In a solar toy car this half of a gear case carries motor and socket and keeps the gears visible; positions are x/y in mm from the rear axle, y upward, and depths run from the joint with the lid. It supports a 3 mm axle at 0/0, 1.5 mm pins at -9.4/3.4 (end at depth 4.5, gear at 1.0) and -19.4/3.4 (5.5 and 3.5), a 7 mm motor with a 2.4 mm nose at -27.6/9.2 whose front is at depth 7, and a socket of 5.9 x 4.5 x 6 mm standing upright from y 9.4 at x -12, depth 9.95; ribbed 2.2 mm lid pegs enter at 4.2/10 and -28.2/-4. Gears are 16.1 mm across, stall torque is 3.4 mN m, and the case must float in a space from x -34 to 9.8, y -9.8 to 15.7 (at the top only a narrow stop at x -22) and depth 7.2, open beyond that depth above y 3. Yearly need: 50,000.

One moulding seats all the shafts at this end, so here their centres depend on the mould and not on assembly. Clear ABS shows the gears, and unlubricated plastic bores suffice at such small loads.

The shell is 43.5 x 25 mm and 7 mm deep with 1.2 mm walls, which leaves 0.5 mm of float in height. Bosses support the pins in blind bores and end 0.15 mm from the gears. One boss is slimmed to 3.1 mm to pass the neighbouring gear's teeth. The axle runs in a 3.1 mm bore, lengthened to 1.75 mm by a low boss.

The motor's nose is centred in the wall with 0.04 mm of play, as this sets the first mesh. An 8 mm pocket with three crush ribs only grips its body. A ribbed holder at the side takes the socket and needs the mould's one slide. The gate is on top, clear of the stop, where a stub cannot use up the float.

The part in build123d (millimetres):

```python
"""Gear case. The half that carries the motor and the socket."""

import math
from build123d import *

DRAFT, RIB_DRAFT = 1.0, 0.6
LEAD_IN, INSIDE_R = 0.3, 0.4
GRIP_L = 2.8
CRUSH, RELIEF, CRUSH_ROOT, CRUSH_ANGLE = 0.25, 0.2, 0.4, 70.0  # interference and play across the fit, depth and angle of a rib
SHANK_BEARING_D = 3.1
MODULE = 0.5
PINION_TEETH, WHEEL_TEETH = 9, 31
CENTRES = MODULE * (PINION_TEETH + WHEEL_TEETH) / 2
FACE = 1.6
STAGE_STEP = 2.5
END_FLOAT = 0.15
GEAR_PIN_D = 1.5
GEAR_PIN_L = 10.0
GEAR_PIN_FLOAT = 0.25
MESH_ANGLES = (160.0, 180.0, 145.0)  # from each shaft to the next faster one
SHAFTS = [(0.0, 0.0)]
for angle in MESH_ANGLES:
    SHAFTS.append((SHAFTS[-1][0] + CENTRES * math.cos(math.radians(angle)), SHAFTS[-1][1] + CENTRES * math.sin(math.radians(angle))))
OUTPUT_AT, SECOND_AT, FIRST_AT, MOTOR_AT = SHAFTS
OUTPUT_LEVEL = -3.1
SECOND_LEVEL, FIRST_LEVEL = OUTPUT_LEVEL + STAGE_STEP, OUTPUT_LEVEL + 2 * STAGE_STEP
IDLERS = [(FIRST_AT, FIRST_LEVEL, 0.5), (SECOND_AT, SECOND_LEVEL, -0.5)]  # shaft, level of the gear, middle of its pin
CASE_L = 43.5
CASE_H = 25.0
CASE_HALF = 7.0
CASE_R = 6.0
CASE_T = 1.2
CASE_MIDDLE = (-12.1, 2.9)
CASE_PEGS, CASE_POST_D, CASE_PEG_D, CASE_PEG_L = [(4.2, 10.0), (-28.2, -4.0)], 4.2, 2.2, 3.5
PIN_BOSS_D, SLIM_BOSS_D, AXLE_BOSS_D, AXLE_BOSS_H = 3.5, 3.1, 5.6, 0.55  # the slim boss passes the first idler's teeth
MOTOR_D = 7.0
MOTOR_NOSE_D = 2.4
POCKET_L = 8.0
PILOT_PLAY = 0.04
SOCKET = (5.9, 4.5, 6.0)
SOCKET_AT, SOCKET_LEVEL = (-12.0, CASE_MIDDLE[1] + CASE_H / 2 - SOCKET[2]), CASE_HALF + 0.7 + SOCKET[1] / 2
TAIL_HOLE = (3.8, 2.2)


def lean(height, angle=DRAFT):
    """How far a drafted face moves over that height."""
    return height * math.tan(math.radians(angle))


def turned(*profile):
    """A solid of revolution about Z through (radius, z) points; both ends close on the axis."""
    with BuildPart() as solid:
        with BuildSketch(Plane.XZ):
            Polygon((0, profile[0][1]), *profile, (0, profile[-1][1]), align=None)
        revolve(axis=Axis.Z)
    return solid.part


def cone(d, z0, z1, angle=DRAFT):
    """A round boss or core, d across at z0, that narrows toward z1."""
    return turned((d / 2, z0), (d / 2 - lean(abs(z1 - z0), angle), z1))


def bore(d, z0, z1, lead=LEAD_IN):
    """A parallel bore with a chamfered mouth at z0."""
    return turned((d / 2 + lead, z0), (d / 2, z0 + math.copysign(lead, z1 - z0)), (d / 2, z1))


def block(length, width, z0, z1, angle=DRAFT, radius=0.0):
    """A block of that size at z0 that narrows toward z1; a negative angle widens it."""
    with BuildPart() as solid:
        for z, less in ((z0, 0), (z1, lean(abs(z1 - z0), angle))):
            with BuildSketch(Plane.XY.offset(z)):
                if radius:
                    RectangleRounded(length - 2 * less, width - 2 * less, radius - less)
                else:
                    Rectangle(length - 2 * less, width - 2 * less)
        loft(ruled=True)
    return solid.part


def crush_rib():
    """The section of a crush rib: its tip points along X, and stands past the mating face at x = 0."""
    half = (CRUSH / 2 + CRUSH_ROOT) * math.tan(math.radians(CRUSH_ANGLE / 2))
    with BuildSketch() as rib:
        Polygon((CRUSH / 2, 0), (-CRUSH_ROOT, half), (-CRUSH_ROOT, -half), align=None)
    return rib.sketch


def ribbed_bore(d, z0, z1):
    """A drafted bore with three parallel crush ribs for a shaft of that size; its mouth is at z0."""
    with BuildPart() as solid:
        add(cone(d + RELIEF, z1, z0, -RIB_DRAFT))
        with BuildSketch(Plane.XY.offset(z0)), PolarLocations(d / 2, 3, start_angle=30):
            add(crush_rib(), rotation=180)
        extrude(amount=z1 - z0, mode=Mode.SUBTRACT)
        add(turned((d / 2 + RELIEF / 2 + LEAD_IN, z0), (d / 2 - CRUSH, z0 + math.copysign(CRUSH + 2 * LEAD_IN, z1 - z0))))
    return solid.part


def ribbed_pocket(length, width, z0, z1, pitch, end_ribs=True):
    """A pocket for a block of that size, with two crush ribs on each flank and one at each end; its mouth is at z0."""
    flanks = [Pos(x, side * width / 2) * Rot(0, 0, -side * 90) for x in (-pitch / 2, pitch / 2) for side in (-1, 1)]
    ends = [Pos(side * length / 2, 0) * Rot(0, 0, 90 + side * 90) for side in (-1, 1) if end_ribs]
    with BuildPart() as mouth:
        with Locations((0, 0, z0)):
            Box(length + RELIEF + 2 * LEAD_IN, width + RELIEF + 2 * LEAD_IN, 5 * LEAD_IN)
        chamfer(mouth.edges().filter_by(Axis.Z, reverse=True), 2 * LEAD_IN)
    with BuildPart() as solid:
        with BuildSketch(Plane.XY.offset(z0)):
            Rectangle(length + RELIEF, width + RELIEF)
            with Locations(*flanks, *ends):
                add(crush_rib(), mode=Mode.SUBTRACT)
        extrude(amount=z1 - z0)
        add(mouth.part)
    return solid.part


def case_half(side, boss_ends):
    """One half of the gear case, on that side of z = 0, with the seats of the gear pins and the axle's bearing."""
    outside, inside = side * CASE_HALF, side * (CASE_HALF - CASE_T)
    with BuildPart() as half:
        with Locations(CASE_MIDDLE):
            add(block(CASE_L, CASE_H, 0, outside, radius=CASE_R))
            fillet(half.faces().sort_by(Axis.Z)[-1 if side > 0 else 0].edges(), 1.0)
            add(block(CASE_L - 2 * CASE_T, CASE_H - 2 * CASE_T, 0, inside, radius=CASE_R - CASE_T), mode=Mode.SUBTRACT)
        fillet(half.edges().filter_by_position(Axis.Z, inside - 0.01, inside + 0.01), INSIDE_R)
        for (at, _, middle), end in zip(IDLERS, boss_ends):
            with Locations(at):
                add(cone(SLIM_BOSS_D if side > 0 and at == SECOND_AT else PIN_BOSS_D, end, inside, -RIB_DRAFT))
                add(bore(GEAR_PIN_D + 0.02, end, middle + side * (GEAR_PIN_L / 2 + GEAR_PIN_FLOAT), 0.15), mode=Mode.SUBTRACT)
        add(cone(AXLE_BOSS_D, inside, inside - side * AXLE_BOSS_H))
        add(bore(SHANK_BEARING_D, inside - side * AXLE_BOSS_H, outside), mode=Mode.SUBTRACT)
        with Locations(CASE_PEGS):
            add(cone(CASE_POST_D, 0, inside, -RIB_DRAFT))
    return half.part


def socket_pocket():
    """Open to the top of the case, with a hole for the socket's tails in its floor."""
    with BuildPart() as pocket:
        add(ribbed_pocket(*SOCKET[:2], GRIP_L, 0, SOCKET[0] / 2))
        add(block(*TAIL_HOLE, 0, -2 * CASE_T))
    return Pos(*SOCKET_AT, SOCKET_LEVEL) * Rot(-90, 0, 0) * pocket.part


length, width = (size + RELIEF + 2 * CASE_T for size in SOCKET[:2])
with BuildPart() as case:
    add(case_half(1, [level + FACE + END_FLOAT for _, level, _ in IDLERS]))
    with Locations(CASE_PEGS):
        add(bore(CASE_PEG_D, 0, CASE_PEG_L), mode=Mode.SUBTRACT)
        add(cone(CASE_PEG_D - 0.2, CASE_PEG_L, CASE_HALF - CASE_T), mode=Mode.SUBTRACT)
    with Locations(MOTOR_AT):
        add(cone(MOTOR_D + RELIEF + 2 * CASE_T + 0.2, CASE_HALF - CASE_T / 2, CASE_HALF + POCKET_L, RIB_DRAFT))
        add(ribbed_bore(MOTOR_D, CASE_HALF + POCKET_L, CASE_HALF), mode=Mode.SUBTRACT)
        add(bore(MOTOR_NOSE_D + PILOT_PLAY, CASE_HALF, CASE_HALF - CASE_T, 0.1), mode=Mode.SUBTRACT)
    with Locations((SOCKET_AT[0], SOCKET_AT[1] + (GRIP_L - CASE_T) / 2)):
        add(block(length + 0.2, GRIP_L + CASE_T, CASE_HALF, SOCKET_LEVEL + width / 2, RIB_DRAFT, 0.6))
    add(socket_pocket(), mode=Mode.SUBTRACT)

result = case.part
```
